This beam forms the right side of a table's top frame and is also the air tank for one air mount, so it must hold at least 1.7 litres at up to 6.9 bar. End caps of 100 x 50 mm close it, their inner faces 524 mm apart. With its centre 40 mm from the front end, a steel cup of 68 mm diameter, with an 80 mm flange, enters from above and reaches 20 mm down; a 28 mm tail runs on from it and leaves through the bottom. A port socket with a 15.8 mm spigot enters the wall facing the table's middle, 302 mm from the front end. The mount's load, about 540 N, passes down to a leg directly below. One is needed per table, 150 a year, filled with dry air or nitrogen.

Rectangular tube, 100 x 50 x 4 mm, is beam and tank in one. Inside it measures 92 x 42 mm, which over 524 mm gives 2.0 litres, or about 1.9 once cup and tail are in.

Pressure decides the material, because flat walls bend. At 6.9 bar the wide faces see about 398 N·mm per mm of length, so 6 x 398 / 4² = 150 MPa. S355 keeps more than a factor of two in hand for the stress raised beside the holes.

The tube is sawn square and the holes are milled: 68.5 mm in the top, 28.25 mm in the bottom on the same axis, and 16 mm in the inner wall. Each is 0.2 to 0.5 mm larger than what enters it, so the parts drop in and can be welded tight all round. The large hole leaves just under 6 mm of top face to the front end.

The model, in CadQuery:

```python
"""Right beam. The origin is at its centre; the front end is at +x, the table's middle toward +y, and up is +z."""

import cadquery as cq

BEAM_W, BEAM_H, BEAM_WALL, BEAM_R, CAP_T = 100, 50, 4, 6, 6
MOUNT_Y, FRONT_END = 270, 310  # a mount stands over each leg and reaches down into it
INNER_Y = BEAM_W / 2 - MOUNT_Y
SIDE_BEAM_L = FRONT_END - INNER_Y - CAP_T
SIDE_BEAM_Y = FRONT_END - SIDE_BEAM_L / 2
SIDE_PORT_Y = 8
SOCKET_HOLE = 16
CHAMBER_D = 68
CHAMBER_HOLE = CHAMBER_D + 0.5
TAIL_D = 28
TAIL_HOLE = TAIL_D + 0.25


def hollow_section(length, w, h, wall, r):
    outer = cq.Workplane("XY").box(length, w, h).edges("|X").fillet(r)
    inner = (
        cq.Workplane("XY")
        .box(length, w - 2 * wall, h - 2 * wall)
        .edges("|X")
        .fillet(r - wall)
    )
    return outer.cut(inner)


def beam(length, mounts, ports, side):
    """A tank along x, pierced at each mount, with ports in the wall at +y (side 1) or -y (side -1)."""
    tank = hollow_section(length, BEAM_W, BEAM_H, BEAM_WALL, BEAM_R)
    places = cq.Workplane("XY").pushPoints([(x, 0) for x in mounts])
    chambers = places.circle(CHAMBER_HOLE / 2).extrude(BEAM_H)
    tails = (
        cq.Workplane("XY")
        .pushPoints([(x, 0) for x in mounts])
        .circle(TAIL_HOLE / 2)
        .extrude(-BEAM_H)
    )
    sockets = (
        cq.Workplane("XZ")
        .pushPoints([(x, 0) for x in ports])
        .circle(SOCKET_HOLE / 2)
        .extrude(-side * BEAM_W)
    )
    return tank.cut(chambers).cut(tails).cut(sockets)


LEFT_BEAM = SIDE_BEAM_L, [MOUNT_Y - SIDE_BEAM_Y], [SIDE_PORT_Y - SIDE_BEAM_Y], -1
RIGHT_BEAM = *LEFT_BEAM[:3], 1

result = beam(*RIGHT_BEAM)
```
